Each end of a pressure hull for 100 m depth (1.0 MPa) needs a ring on which its removable cap seals; 24 a year. Distances run from the sealing face into the hull.

**Tube:** aluminium, 171.45 mm outside, 3 mm wall, ending at 13 mm. The joint is permanent and watertight.

**Cap:** a flat face, and a spigot 165.35 mm across and 10 mm long. Its 160 × 3 O-ring sits in a groove from 3 to 6.7 mm, root 160.7 mm. A second O-ring, 172 × 3, seals between the faces, and the cap's side of that joint is plain. Twelve M5 bolts on a 194 mm circle take lock nuts, 8 mm across flats, behind the ring. A 4 mm dowel sits midway between two bolts. Water presses the cap on with 24 kN, and the cap is earthed through this joint.

**Frame:** side plates 230 mm apart; stops stand 10.5 mm behind the sealing face, from 91 to 101 mm below the hull's axis, and fork the lowest nut.

The ring is turned from 6061-T6, which welds to the tube, and drilled. Welding pulls it out of true, so the whole face with its 0.1 mm step, the bore and the groove are milled to size afterwards.

The 165.5 mm bore leaves 2.4 mm for the spigot's 3 mm O-ring, a squeeze of 20%. The face groove is 2.4 mm deep for the same reason. The bore's lead-in ends 2 mm in, before the O-ring's place.

Outside the groove the face stands back 0.1 mm. Bolts and water therefore press the cap onto the dry land inside it, from 167 to 172 mm across, which stays bare for earthing. The water alone gives 24,000 / 1331 = 18 MPa, and the bolts' preload adds to it.

The 10 mm rim leaves the stops 0.5 mm. Behind it, a 181 mm hub holds the tube in a socket 5 mm deep, and clears the nuts' corners by almost 2 mm and the stops below it by 0.5 mm. At 208 mm outside, 11 mm remain to each side plate.

The part in FreeCAD (millimetres):

```python
"""Hull flange."""

import math
import FreeCAD as App
import Part
from FreeCAD import Vector

CLEAR = {2: 2.4, 3: 3.4, 4: 4.5, 5: 5.5, 10: 10.2, 16: 16.5}
LEAD_IN = 0.5
HULL_BORE = 165.5
FLANGE_D, FLANGE_T, HUB_D, HUB_L = 208, 10, 181, 8
SOCKET_D, SOCKET_L = 172, 5
BOLT_CIRCLE = 194
BOLTS = 12
FACE_RING_D, FACE_RING_W, FACE_RING_DEPTH = 172, 4.2, 2.4  # groove for a 172 x 3 O-ring
FACE_RELIEF = 0.1  # outside its O-ring a flange's face stands back, so that the bolts press the dry land inside it on the cap
DOWEL_D = 4
DOWEL_ANGLE = 45
TUBE_START = FLANGE_T + HUB_L - SOCKET_L


def circle_of(radius, count, start=0):
    return [Vector(radius * math.cos(math.radians(start + 360 * k / count)), radius * math.sin(math.radians(start + 360 * k / count)), 0) for k in range(count)]


BOLT_HOLES = circle_of(BOLT_CIRCLE / 2, BOLTS)
DOWEL = circle_of(BOLT_CIRCLE / 2, 1, DOWEL_ANGLE)[0]


def half_section(points):
    """Half the section of a round piece, as (diameter, z), ready to revolve about Z."""
    corners = [Vector(d / 2, 0, z) for d, z in points]
    return Part.Face(Part.makePolygon(corners + corners[:1]))


HUB_END = FLANGE_T + HUB_L
HUB_FILLET = 0.8
FLANGE_RIM = [(FLANGE_D - 2, FACE_RELIEF), (FLANGE_D, 1 + FACE_RELIEF), (FLANGE_D, FLANGE_T - 1), (FLANGE_D - 2, FLANGE_T)]
FLANGE_HUB = [(HUB_D, FLANGE_T), (HUB_D, HUB_END - LEAD_IN), (HUB_D - 2 * LEAD_IN, HUB_END)]
FLANGE_SOCKET = [(SOCKET_D + 2 * LEAD_IN, HUB_END), (SOCKET_D, HUB_END - LEAD_IN), (SOCKET_D, TUBE_START), (HULL_BORE, TUBE_START)]
FLANGE_MOUTH = [(HULL_BORE, 2), (HULL_BORE + 1.5, 0)]  # the O-ring's lead-in
FLANGE_LAND = [(FACE_RING_D + FACE_RING_W, 0), (FACE_RING_D + FACE_RING_W, FACE_RELIEF)]  # its step lies in the groove
FLANGE_HOLES = {CLEAR[5]: BOLT_HOLES, CLEAR[DOWEL_D]: [DOWEL]}

section = half_section(FLANGE_RIM + FLANGE_HUB + FLANGE_SOCKET + FLANGE_MOUTH + FLANGE_LAND)
flange = section.revolve(Vector(0, 0, 0), Vector(0, 0, 1), 360)

# the foot of the hub
hub_foot = [
    e for e in flange.Edges
    if isinstance(e.Curve, Part.Circle)
    and abs(e.Curve.Radius - HUB_D / 2) < 1e-4
    and abs(e.Curve.Center.z - FLANGE_T) < 1e-4
]
flange = flange.makeFillet(HUB_FILLET, hub_foot)

groove = Part.makeCylinder(FACE_RING_D / 2 + FACE_RING_W, FACE_RING_DEPTH).cut(
    Part.makeCylinder(FACE_RING_D / 2, FACE_RING_DEPTH)
)
flange = flange.cut(groove)

holes = [Part.makeCylinder(d / 2, HUB_END, place) for d, places in FLANGE_HOLES.items() for place in places]
flange = flange.cut(holes)

result = flange.removeSplitter()
Part.show(result)
```
